The deck closes the top of a delivery cart's chassis, 500 mm wide. Origin mid-axle, y forward; 40 a year.

- Below: two 10 mm walls at x = ±107, M5 at y = −270, −180, −125, 10, 165
- Above: two bars, 20 mm wide, at x = ±126, M6 at y = −230, −40, 240; they bring down 720 N
- Scanner, 1.2 kg, hung at (0, 272): M4 at ±32, ±26
- Circuit board: M4 at (±59, 274)
- Speakers at (±180, 85): 60 mm cone, M3 at ±26.5
- Antennas: M6 at (±205, 148)
- Network socket: M3 at (−190, −138 ± 17)
- Cable clips: M4 at (83, −132), (−83, −132)
- Cable bushes, 34 mm: (0, 186), (±64, 92)
- Skin brackets, M4 pairs 12 apart: (±221.5, ±188), (±205, −247), (±116.6, −318), (±69.5, 306), (±130, 298), (±62.5, −322), (−219, −110), (−219, −166)
- Keep it light

The bars stand almost over the walls: only 4 mm of open plate lies between a bar's face and a wall's. The 720 N thus hardly bends the deck. Its thickness follows from the threads, since scanner, antennas and brackets all screw straight into it. I take 6 mm 6061-T6, which gives an M4 screw 1.5 diameters of thread and saves loose nuts.

The outline is laser-cut and follows the cart's body, 16 mm inside its widest line, which leaves room for the skins and their brackets. Small holes are drilled and tapped in a jig.

Where nothing is fixed I cut the plate away: two openings of 160 × 135 mm along the middle and two of 64 × 110 mm at the sides. They save about 0.9 kg. Their 15 mm corners avoid sharp notches. The plate stays whole over both walls, where the load goes down.

The model, in build123d:

```python
"""Deck. x and y start mid-axle, as in the brief; z starts at the ground, 100 below the axle."""

import math
from build123d import *

BASE_W = 500
SIDE_RUN = 200  # the sides are straight this far ahead of and behind the axle
SHOULDER_R, FACET_ANGLE, FACET_L = 60, 22, 76
NOSE_FACET = 56  # the fixed nose has shorter facets than tail and bumper, which thus stands 18 proud of it
CORNER_R, CORNER_ANGLE = 75, 78
CROWN_R, CROWN_Z = 2400, 213  # the walls bulge; widest at CROWN_Z
FLAP_BLOCK_Y = (-110, -166)
SONAR_PITCH = 65
HALF_W = BASE_W / 2
MAX_Z = (Align.CENTER, Align.CENTER, Align.MAX)
SIDES = (1, -1)  # right, left
DOWN = Rot(180, 0, 0)
CLEAR = {3: 3.4, 4: 4.5, 5: 5.5, 6: 6.6}


def sin(degrees):
    return math.sin(math.radians(degrees))


def cos(degrees):
    return math.cos(math.radians(degrees))


def polar(r, degrees):
    return Vector(r * cos(degrees), r * sin(degrees))


def lifted(places, height):
    return [place * Pos(0, 0, height) for place in places]


def within(frames, places):
    return [frame * place for frame in frames for place in places]


def four(x, y, z=0):
    return [Pos(i * x, j * y, z) for j in SIDES for i in SIDES]


def drill(d, places, depth=12):
    """Holes that go in at `places`, along their -z."""
    with Locations(*lifted(places, 1)):
        Cylinder(d / 2, depth + 1, align=MAX_Z, mode=Mode.SUBTRACT)


SHOULDER = Vector(HALF_W - SHOULDER_R, SIDE_RUN)  # centre of the first arc in the front right quarter of the base's plan


def end_arcs(facet):
    """The centres of the corner's arc and of the end's, and the end's radius, behind a facet of that length."""
    corner = SHOULDER + polar(SHOULDER_R - CORNER_R, FACET_ANGLE) + polar(facet, FACET_ANGLE + 90)
    r = CORNER_R + corner.X / cos(CORNER_ANGLE)
    return corner, corner - polar(r - CORNER_R, CORNER_ANGLE), r


def crown(z):
    """How far the base's wall lies in from its widest line."""
    return (z - CROWN_Z) ** 2 / (2 * CROWN_R)


def plan(inset, front=FACET_L):
    """The base's outline from above; `front` is the length of its front facets."""
    with BuildSketch() as outline:
        for facet, turn in ((front, 0), (FACET_L, 180)):
            corner_at, end_at, end_r = end_arcs(facet)
            with BuildSketch(mode=Mode.PRIVATE) as half:
                with BuildLine():
                    shoulder = CenterArc(SHOULDER, SHOULDER_R - inset, 0, FACET_ANGLE)
                    corner = CenterArc(corner_at, CORNER_R - inset, FACET_ANGLE, CORNER_ANGLE - FACET_ANGLE)
                    Line(shoulder @ 1, corner @ 0)
                    Polyline(shoulder @ 0, (HALF_W - inset, 0), (0, 0))
                    mirror(about=Plane.YZ)
                    CenterArc(end_at, end_r - inset, CORNER_ANGLE, 180 - 2 * CORNER_ANGLE)
                make_face()
            add(half.sketch, rotation=turn)
    return outline.sketch


def on_wall(point, bearing, z):
    """A place on the base's wall: z points out of it, y up it. `point` lies on the widest outline, which faces `bearing` there."""
    return Pos(point - polar(crown(z), bearing)) * Pos(0, 0, z) * Rot(0, 0, bearing + 90) * Rot(90 - math.degrees((z - CROWN_Z) / CROWN_R), 0, 0)


def on_end(x, end, z, facet=FACET_L):
    """At the front (end 1) or on the tail (end -1)."""
    _, centre, r = end_arcs(facet)
    bearing = end * math.degrees(math.acos(x / r))
    return on_wall(centre * end + polar(r, bearing), bearing, z)


def on_side(side, y, z):
    return on_wall(Vector(side * HALF_W, y), 90 - 90 * side, z)


def on_rear_facet(side, z):
    middle = SHOULDER + polar(SHOULDER_R, FACET_ANGLE) + polar(FACET_L / 2, FACET_ANGLE + 90)
    return on_wall(Vector(side * middle.X, -middle.Y), side * (90 - FACET_ANGLE) - 90, z)


BRACKET_T, BRACKET_RISE = 2, 22
PLATE_T, FLOOR_Z, DECK_Z = 6, 100, 320
FLOOR_TOP, DECK_TOP = FLOOR_Z + PLATE_T, DECK_Z + PLATE_T
LOW_Z, HIGH_Z, BAY_Z = FLOOR_TOP + BRACKET_RISE, DECK_Z - BRACKET_RISE, DECK_TOP + BRACKET_RISE
SKIN_LEAN, BAND_LEAN = (math.degrees((z - CROWN_Z) / CROWN_R) for z in (LOW_Z, BAY_Z))
BRACKET_HOLES = [Pos(x, 27, BRACKET_T) for x in (-6, 6)]


def hangers(z):
    """Where each skin's blocks lie in the row at z."""
    return {
        "Right skin": [on_side(1, s * 188, z) for s in SIDES],
        "Left skin": [on_side(-1, s * 188, z) for s in SIDES],
        "Right corner skin": [on_rear_facet(1, z)],
        "Left corner skin": [on_rear_facet(-1, z)],
        "Battery door": [on_end(s * 121, -1, z) for s in SIDES],
        "Nose skin": [on_end(x, 1, z, NOSE_FACET) for x in (-135, -72, 72, 135) if z == HIGH_Z],
    }


LOW_HANGERS = [(skin, p) for skin, row in hangers(LOW_Z).items() for p in row]
HIGH_HANGERS = [(skin, p * Rot(0, 0, 180)) for skin, row in hangers(HIGH_Z).items() for p in row]
BAY_HANGERS = [*[("Rear band", on_end(s * SONAR_PITCH, -1, BAY_Z)) for s in SIDES], *[("Service flap", on_side(-1, y, BAY_Z)) for y in FLAP_BLOCK_Y]]
LOW_BRACKETS, HIGH_BRACKETS, BAY_BRACKETS = ([p * Rot(lean - 90, 0, 0) * Pos(0, 0, -BRACKET_RISE) for _, p in row] for row, lean in ((LOW_HANGERS, SKIN_LEAN), (HIGH_HANGERS, SKIN_LEAN), (BAY_HANGERS, BAND_LEAN)))
PLATE_INSET = 16
WALL_X = 107
WALL_SCREW_Y = (-270, -180, -125, 10, 165)
BAR_X = 126
BAR_SCREW_Y = (-230, -40, 240)
PORT_D, PORT_X, PORT_Y, RISER_Y, TOWER_PORT = 34, 64, 92, 186, (70, -275)  # ways for the cables; the widest plug passes their grommets
FLOOR_PORT = Pos(0, RISER_Y, 0)
DECK_PORTS = [FLOOR_PORT, *[Pos(s * PORT_X, PORT_Y, 0) for s in SIDES]]
CLIP_T = 1.2
CLIP_REACH = 13
DECK_CLIPS = [Pos(s * TOWER_PORT[0], -132, DECK_TOP) * Rot(0, 0, 90 - 90 * s) for s in SIDES]
CLIP_HOLE = [Pos(CLIP_REACH, 0, 2 * CLIP_T)]
WALLS, BARS = [Pos(s * WALL_X, 0, 0) for s in SIDES], [Pos(s * BAR_X, 0, 0) for s in SIDES]
WALL_HEADS = [Pos(0, y, DECK_Z) for y in WALL_SCREW_Y]
BAR_FEET = [Pos(0, y, DECK_TOP) * DOWN for y in BAR_SCREW_Y]
SCANNER = Pos(0, 272, DECK_Z)
SCANNER_BRACKET_T = 3
SCANNER_TOP_HOLES = [p * DOWN for p in four(32, 26, -SCANNER_BRACKET_T)]
SPEAKERS, SPEAKER_HOLES = [Pos(s * 180, 85, DECK_TOP) for s in SIDES], four(26.5, 26.5)
ANTENNAS = [Pos(s * 205, 148, DECK_TOP) for s in SIDES]
SONAR_BOARD = Pos(0, 274, DECK_TOP)
SONAR_BOARD_HOLES = [Pos(s * 59, 0, 0) for s in SIDES]
SERVICE_SOCKET, SERVICE_HOLES = Pos(-190, sum(FLAP_BLOCK_Y) / 2, DECK_TOP), [Pos(0, s * 17, 0) for s in SIDES]


def flat(places, z):
    """The same holes, straight down from z."""
    return [Pos(p.position.X, p.position.Y, z) for p in places]


DECK_TAPS = {
    3: flat(within(SPEAKERS, SPEAKER_HOLES) + within([SERVICE_SOCKET], SERVICE_HOLES), DECK_TOP),
    4: flat(within(HIGH_BRACKETS + BAY_BRACKETS, BRACKET_HOLES) + within([SCANNER], SCANNER_TOP_HOLES) + within([SONAR_BOARD], SONAR_BOARD_HOLES) + within(DECK_CLIPS, CLIP_HOLE), DECK_TOP),
    6: ANTENNAS,
}

with BuildPart() as deck:
    with BuildSketch(Plane.XY.offset(DECK_Z)):
        add(plan(PLATE_INSET, NOSE_FACET))
        with Locations((0, -215), (0, -50)):
            RectangleRounded(160, 135, 15, mode=Mode.SUBTRACT)
        with Locations(*[(s * 182, -20) for s in SIDES]):
            RectangleRounded(64, 110, 15, mode=Mode.SUBTRACT)
    extrude(amount=PLATE_T)
    drill(61, SPEAKERS)
    drill(PORT_D, flat(DECK_PORTS, DECK_TOP))
    drill(CLEAR[5], flat(within(WALLS, WALL_HEADS), DECK_TOP))
    drill(CLEAR[6], flat(within(BARS, BAR_FEET), DECK_TOP))
    for m, places in DECK_TAPS.items():
        drill(m, places)

result = deck.part
```
